This piece is the floor of a two-wheeled ball robot: it ties the side plates together and carries both drive motors. 2,000 a year.

Datum: the middle of its underside; x across, y along, z up.

- Side plates: inner faces at x ±97, M4 screws at y ±92, z 26.
- Motor saddles, 56 by 40, stand on it at y ±90. Each has four M6 screws at x ±19 and 11 to either side of its middle.
- A computer stands at the middle on M3 screws at x ±44, y ±28, driven from below.
- Tips of 2.9 mm screws poke in through both sides at y -104, z 34; keep 2 mm clear.
- The wheels' inner faces lie at y ±118.

Each wheel carries 174 N, 52 mm outside the middle of its saddle; allow three times that for bumps. Wet clay gets thrown at it.

A bump puts 520 N on one saddle, in the middle of a 194 mm span. With the load spread over the saddle's width, the bending moment is 260 × 83 = 21,600 N mm. If 80 mm of the sheet's length shares it, 5 mm sheet sees 65 MPa. In 2 mm sheet it would be about 400, far past the yield of 5052, which is near 190.

The wheel's overhang adds 520 × 52 = 27,000 N mm along the pan. Over the saddle's 56 mm of width, less two 8.7 mm holes for nuts, that is 168 MPa in 5 mm sheet, under the yield by itself. But it squeezes the sheet's upper face along the pan while the first bending stretches it across, and together they count as √(65² + 65 × 168 + 168²) = 208 MPa, about 10% over the yield. In 6 mm sheet it is 145 MPa.

So I cut the pan from 6 mm 5052-H32 by laser and fold up two 36 mm flanges. The saddles stand 1 mm higher on it than on 5 mm sheet, so I ask their designer to take 1 mm off their height, which keeps the axles where they are.

Clinch nuts take the M4 and M6 screws. A round bite in each flange's front corner clears the screw tips. At 224 mm long it stays 6 mm off each wheel. Paint keeps off the clay.

The part in build123d (millimetres):

```python
"""Base pan."""

from build123d import *

REAR_Y = 168
FEED_Y = -9
COLLAR_L = 238
POCKET_R = 69
DROP_D = 76
INDEX_R = 64
BAG_SWITCH_AT, INDEX_AT = (80, FEED_Y), (-INDEX_R, FEED_Y)
DECK_SCREWS = [(x, FEED_Y + y) for x in (-72, 72) for y in (-85, 85)]
PLATE_X, PLATE_T = 100, 3
INNER_X = PLATE_X - PLATE_T
BASE_Y = -18
SHELF_Y = 4
TOP_Y = 7
MEMBER_ROW, SHELL_SCREW_X, PILOT_X, ROD_SCREW_X = 14, (68, 83), 30, 52
REAR_MEMBER_H = 56
CLINCH_HOLE = {3: 4.2, 4: 5.4, 6: 8.7}
CAMERA_SCREW_X = 10
DEFLECTOR_SCREWS = [(x, 121) for x in (-47, 47)]
BAFFLE_SCREWS = [(x, 3) for x in (-40, 40)]
CATCH_Y, CATCH_SCREW_X = COLLAR_L / 2 + 7.5, 22
CATCH_SCREWS = [(x, FEED_Y + y) for x in (-CATCH_SCREW_X, CATCH_SCREW_X) for y in (-CATCH_Y, CATCH_Y)]
WHEEL_Y = (-160, 124)
SADDLE_SET = 52
SADDLE_BOLTS = [(x, y) for x in (-19, 19) for y in (-11, 11)]
SADDLE_Y = (WHEEL_Y[0] + SADDLE_SET, WHEEL_Y[1] - SADDLE_SET)
BATTERY = (104, 150, 70)
DOCK_Y = 100
DOCK_SCREWS = [(x, DOCK_Y + y) for x in (-67, 67) for y in (-45, 45)]
PLUG_Y = REAR_Y - BATTERY[1] - 9
PLUG_SCREWS = [(x, PLUG_Y) for x in (-18, 18)]
FUSE_X = 85
HOLDER_Y = 160
HOLDER_SCREW_Y = (-30, -10)
HOLDER_SCREWS = [(s * FUSE_X, HOLDER_Y + y) for s in (-1, 1) for y in HOLDER_SCREW_Y]
BOARD_Y = -86
BOARD_HOLES = [(x, y) for x in (-77, 0, 77) for y in (-26, 26)]
COVER_SCREWS = [(x, BOARD_Y - 58) for x in (-58, 58)]
BRAKE_X = {"chopper": 22, "relay": 56}
BRAKE_PITCH = 60
BRAKE_SCREWS = [(s * x, BOARD_Y + e * BRAKE_PITCH / 2) for s in (-1, 1) for x in BRAKE_X.values() for e in (-1, 1)]
COMPUTER_SCREWS = [(x, y) for x in (-44, 44) for y in (-28, 28)]
CABLE_WAY_X, CABLE_WAY_Y, CABLE_WAY_D = 58, -14, 40
WORM_SCREWS = [(x, y) for x in (-35, 13) for y in (-15, 15)]  # 58 x 40 worm gear motor
FEED_MOTOR_SCREWS = [(-y, FEED_Y + x) for x, y in WORM_SCREWS]


def peg(a, b, d, d_end=None):
    """A cylinder or cone from a to b."""
    way = Vector(b) - Vector(a)
    plane = Plane(a, z_dir=way)
    return Solid.make_cylinder(d / 2, way.length, plane) if d_end in (None, d) else Solid.make_cone(d / 2, d_end / 2, way.length, plane)


def drill_sheet(part, holes, t):
    """A sheet with holes (x, y, diameter) through the face that lies on z = 0."""
    with BuildPart() as sheet:
        add(part)
        with BuildSketch():
            for x, y, d in holes:
                with Locations((x, y)):
                    Circle(d / 2)
        extrude(amount=t, mode=Mode.SUBTRACT)
    return sheet.part


def pan_holes(spots, d, y=0):
    return [(u, v - y, d) for u, v in spots]


ROWS = (-MEMBER_ROW, MEMBER_ROW)
CABLE_WAYS = [(s * CABLE_WAY_X, CABLE_WAY_Y) for s in (-1, 1)]
BASE_T, NUT_HOLE = 6, CLINCH_HOLE[4]
PANS = {
    "Base pan": (BASE_T, 224, 36, [(y, 26) for y in (-92, 92)],
                 pan_holes([(x, at + y) for at in SADDLE_Y for x, y in SADDLE_BOLTS], CLINCH_HOLE[6], BASE_Y) + pan_holes(COMPUTER_SCREWS, 3.6) + pan_holes([(x, y) for x in (-70, 70) for y in (-80, 80)], 11)
                 + [(0, 0, 56), (-64, 0, 24), (64, 0, 24)], [(-112, 36, 24)]),
    "Shelf": (2, 312, 26, [(y - SHELF_Y, 17) for y in (-115, 0, 110)],
              pan_holes(DOCK_SCREWS, NUT_HOLE, SHELF_Y) + pan_holes(PLUG_SCREWS + HOLDER_SCREWS, 3.4, SHELF_Y) + pan_holes(BOARD_HOLES, 4.2, SHELF_Y - BOARD_Y) + pan_holes(CABLE_WAYS, CABLE_WAY_D + 0.1, SHELF_Y)
              + pan_holes([(0, 62), (0, 126)], 54, SHELF_Y) + pan_holes(BRAKE_SCREWS + COVER_SCREWS, CLINCH_HOLE[3], SHELF_Y)),
    "Top plate": (2, 246, 26, [(y, 17) for y in (-100, -TOP_Y, 100)],
                  pan_holes(DECK_SCREWS, NUT_HOLE, TOP_Y) + pan_holes(FEED_MOTOR_SCREWS + DEFLECTOR_SCREWS + BAFFLE_SCREWS, 4.5, TOP_Y) + pan_holes(CATCH_SCREWS[1::2], 8, TOP_Y)
                  + pan_holes([(0, FEED_Y)], 14, TOP_Y) + pan_holes([(0, FEED_Y + POCKET_R)], DROP_D, TOP_Y) + [(-x, y - TOP_Y, 8.3) for x, y in (BAG_SWITCH_AT, INDEX_AT)]),
    "Cross member": (2, 48, 34, [(y, 24) for y in (-13, 13)],
                     [(s * x, y, d) for s in (-1, 1) for y in ROWS for x, d in (*[(x, 3.9) for x in SHELL_SCREW_X], (PILOT_X, NUT_HOLE), (CAMERA_SCREW_X, 3.4))], [(y, 17, 4.2) for y in (-7, 7)]),
    "Rear member": (2, REAR_MEMBER_H - 12, 34, [(y, 24) for y in (-13, 13)], [(s * x, y, NUT_HOLE) for s in (-1, 1) for x, y in ((ROD_SCREW_X, 0), (PILOT_X, MEMBER_ROW))]),
}


def bend_radius(t):
    return t if t <= 3 else 1.5 * t


def pan(half, t, length, flange, nuts, holes, reliefs=()):
    with BuildPart() as channel:
        with BuildSketch(Plane.XZ) as section:
            with Locations((0, flange)):
                RectangleRounded(2 * half, 2 * flange, bend_radius(t) + t)
                RectangleRounded(2 * (half - t), 2 * (flange - t), bend_radius(t), mode=Mode.SUBTRACT)
                Rectangle(3 * half, 2 * flange, align=(Align.CENTER, Align.MIN), mode=Mode.SUBTRACT)
        extrude(amount=length / 2, both=True)
        for y, height, d in (*((*nut, NUT_HOLE) for nut in nuts), *reliefs):
            add(peg((-half, y, height), (half, y, height), d), mode=Mode.SUBTRACT)
    return drill_sheet(channel.part, holes, t) if holes else channel.part


result = pan(INNER_X, *PANS['Base pan'])
```
